- Replaceable gripping face of a bench vise; one on each jaw, so 20,000 a year.
- Datum: the seat's ledge and the jaw's middle.
- Seat: 125 mm wide, with a ledge 8 mm deep and a back wall 14 mm high, milled in iron.
- Holes in the wall: two M5, 33 mm either side of the middle and 7.75 mm above the ledge, tapped 10 mm deep.
- Screws: M5 x 16, countersunk at 90°, heads 11.2 mm across. They must not touch the work.
- The work must meet this part before it meets the casting, in front and at the top.
- Loads: 11 kN of grip straight into the wall, and 500 N sideways from filing.
- Files and saws will sometimes slip onto it.

A face that meets files has to be hard, so I use C45 flat bar hardened to 48 HRC. Sawing, countersinking and serrating come first; back and edges are ground afterwards.

The plate is 9.3 mm thick, which puts its face 1.3 mm ahead of the ledge, and 15.5 mm high, which puts its top 1.5 mm above the wall. The grip goes through the back into the casting, and the screws only hold the plate on. Their heads sit 0.8 mm below the face, deeper than the 0.5 mm grooves, and 7.5 mm of screw enters the iron: one and a half diameters.

The grooves cross at 30° either side of the plate's length, 4.25 mm apart, and leave diamonds that resist sliding both along and up. A 1.2 mm chamfer on the lower back edge keeps the plate off any radius that the cutter leaves in the seat's corner.

The part in FreeCAD (millimetres):

```python
"""Jaw plate. The gripping face is z = 0; y points up from the middle of the height, so the seat's ledge is at y = -7.75."""

import FreeCAD as App
import Part
from FreeCAD import Vector

JAW_W = 125
PLATE_T, PLATE_H, PLATE_HEEL, PLATE_EDGE = 9.3, 15.5, 1.2, 0.6
TOOTH_PITCH, TOOTH_ANGLE, TOOTH_DEPTH, TOOTH_COUNT = 8.5, 30, 0.5, 18
JAW_SCREW_D, JAW_SCREW_X, PLATE_HOLE = 5, 33, 5.5
SINK_D, SINK_DEPTH = 2.24 * JAW_SCREW_D, 0.8  # ISO 10642 head, sunk below the roots of the teeth

x = -2 * PLATE_H
profile = Part.makePolygon([
    Vector(x, TOOTH_DEPTH, 0),
    Vector(x, 0, TOOTH_DEPTH),
    Vector(x, -TOOTH_DEPTH, 0),
    Vector(x, 0, -TOOTH_DEPTH),
    Vector(x, TOOTH_DEPTH, 0),
])
groove = Part.Face(profile).extrude(Vector(4 * PLATE_H, 0, 0))

plate = Part.makeBox(JAW_W, PLATE_H, PLATE_T, Vector(-JAW_W / 2, -PLATE_H / 2, -PLATE_T))
upper_corners = [
    e for e in plate.Edges if e.BoundBox.YMin > 0 and e.BoundBox.ZLength > PLATE_T / 2
]
plate = plate.makeChamfer(PLATE_EDGE, upper_corners)
heel = [
    e for e in plate.Edges if e.BoundBox.YMax < 0 and e.BoundBox.ZMax < -PLATE_T / 2
]
plate = plate.makeChamfer(PLATE_HEEL, heel)

for angle in TOOTH_ANGLE, -TOOTH_ANGLE:
    tooth = groove.rotated(Vector(0, 0, 0), Vector(0, 0, 1), angle)
    plate = plate.cut([
        tooth.translated(Vector((i - (TOOTH_COUNT - 1) / 2) * TOOTH_PITCH, 0, 0))
        for i in range(TOOTH_COUNT)
    ])

sink_r = SINK_D / 2 + SINK_DEPTH
for x in JAW_SCREW_X, -JAW_SCREW_X:
    hole = Part.makeCylinder(PLATE_HOLE / 2, PLATE_T + 2, Vector(x, 0, -PLATE_T - 1))
    sink = Part.makeCone(0, sink_r, sink_r, Vector(x, 0, -sink_r))
    plate = plate.cut(hole).cut(sink)

result = plate.removeSplitter()
Part.show(result)
```
